A van's roller arm may swing 75° and no further. This part, fixed in the arm 20 mm from the pivot, meets a steel horn at each end of the swing.

- Seat: the arm is 15 mm thick. From its lower face the hole is 8 mm wide for 10 mm, narrows in a 118° cone over the next 0.6 mm, then is 6 mm to the upper face.
- Horns: 4 mm thick, lying 11 to 15 mm below the arm's lower face. At each end of the swing, the horn's face is 4 mm from this part's axis.
- Nothing may reach lower than the horns.
- Worst load: 200 N by hand at a roller 86 mm from the pivot, which is 0.86 kN here.
- It must not loosen under repeated knocks or in road salt.
- Quantity: 50,000 a year, set with a bench press.

The horns lie 4 mm from the axis, so the working end is 8 mm across. It is 15 mm long and ends level with the horns' far side. The load acts 13 mm from the arm: 0.86 kN x 13 mm over 50 mm³ is 223 MPa, which cold-headed 23MnB4 can take.

A collar 11 mm across and 2 mm high sits against the arm's lower face. It gives the riveting something to pull against, so the pin is clamped to the arm and not merely pressed in. The root is knurled 0.08 mm over the 8 mm hole and holds the pin while the tail is formed. The 6 mm tail passes through the arm and is riveted to a head 8.3 mm across and 1 mm high.

A 0.8 mm radius under the collar eases the step in section. The pin is zinc plated against salt.

CAD program (CadQuery, mm):

```python
"""Stop pin."""

import cadquery as cq

HALF_H = 22.5
ARM_T = 15
STOP_D = 8
STOP_COLLAR_D = 11
STOP_COLLAR_H = 2
ROOT_D, ROOT_L, TAIL_D = 8, 10, 6
KNURL = 0.08  # by which knurls exceed their holes
RIVET_D, RIVET_H = 8.3, 1


def root_profile():
    """From a pin's shoulder, which bears on the arm at z = 0, along its knurl."""
    crest = (ROOT_D + KNURL) / 2
    return [(crest, 0), (crest, ROOT_L - 1), (TAIL_D / 2, ROOT_L + 0.5)]


def stop_pin_profile():
    """From the end that meets the horns to the collar."""
    r, collar, end = STOP_D / 2, STOP_COLLAR_D / 2, ARM_T / 2 - HALF_H
    return [(0, end), (r, end), (r, -STOP_COLLAR_H), (collar, -STOP_COLLAR_H), (collar, 0)]


def collar_edge(diameter):
    """A filter for the circle of this diameter on the collar's underside."""
    return lambda e: (
        e.geomType() == "CIRCLE"
        and abs(e.radius() - diameter / 2) < 1e-4
        and abs(e.Center().z + STOP_COLLAR_H) < 1e-4
    )


corners = stop_pin_profile()

top = ARM_T + RIVET_H

result = (
    cq.Workplane("XZ")
    .polyline([*corners, *root_profile(), (TAIL_D / 2, ARM_T), (RIVET_D / 2, ARM_T), (RIVET_D / 2, top), (0, top)])
    .close()
    .revolve(360, (0, 0, 0), (0, 1, 0))
)
result = result.edges().filter(collar_edge(STOP_D)).fillet(0.8)
result = result.edges().filter(collar_edge(STOP_COLLAR_D)).fillet(0.5)
result = result.faces("<Z or >Z").edges().fillet(0.5)
```
